Each wheel of our robot hangs on a swing arm, and this is the journal that the arm turns on, 3 degrees each way. Four per robot make 240 a year.

The arm carries two oiled bronze bushes of 16 mm bore and 15 mm length; their outer flange faces are 78.6 mm apart. The arm sits in a welded fork, nominally 80 mm wide inside, which scatters by a few tenths. One M10 bolt passes through fork and journal and clamps them together. Shims from 0.2 to 1 mm are in stock.

The worst case is a kerb strike, estimated at 2.3 kN along the pivot's axis but 290 mm to the side of it. The arm must never be pinched. Spray and grit reach the ends, and nobody will grease it.

The bolt has to clamp something solid while the arm stays free, so the journal must be longer than the arm and shorter than the fork. I make it 79 mm: 0.4 mm more than the bushes' faces, which is the arm's end play, and 1 mm less than the fork, which shims at both ends fill.

It is turned from stainless 17-4PH, from bar already aged to H1025, so that no heat treatment moves its sizes afterwards. It is stainless because a plated layer would wear through in the bushes and then rust. The outside is 15.94 mm, 0.06 under the bushes' bore; the 10.2 mm bore slides over the bolt.

The kerb puts 2.3 kN × 290 / 80 = 8.3 kN on each end, about 8 mm from the bush's middle: 67 N m. Sleeve and threaded bolt together have some 365 mm³, so about 184 MPa. An M10 bolt of class 8.8, tightened to 45 N m, clamps with some 22.5 kN on the sleeve's 118 mm², which adds 191 MPa: about 375 MPa in all. Stainless 303, which turns more easily, yields at 190 to 240 and would fail the kerb strike. 17-4PH in H1025 yields at about 1000 MPa, 2.7 times what the sleeve bears. The strike is still to be tested. Outer edges have a 0.3 mm chamfer to enter the bushes.

The model, in OpenSCAD:

```openscad
// Pivot sleeve, of stainless 17-4PH aged to H1025.

$fn = 96;
eps = 0.01;

BULKHEAD_GAP = 80;
PIVOT_D = 16;
FORK_SHIM = 0.5;  // each fork is 1 wider than its sleeve; two shims, picked from 0.2 to 1 after welding and coating, fill it
PIVOT_L = BULKHEAD_GAP - 2 * FORK_SHIM;
RUNNING = 0.06;  // play of sleeves in their bushes
outside = PIVOT_D - RUNNING;
bore = 10.2;
length = PIVOT_L;
edge = 0.3;  // chamfer of the outer rims

module chamfered_cylinder(r, h, c) {
    rotate_extrude()
        polygon([
            [0, 0],
            [r - c, 0],
            [r, c],
            [r, h - c],
            [r - c, h],
            [0, h]
        ]);
}

difference() {
    chamfered_cylinder(outside / 2, length, edge);
    translate([0, 0, -eps])
        cylinder(r = bore / 2, h = length + 2 * eps);
}
```
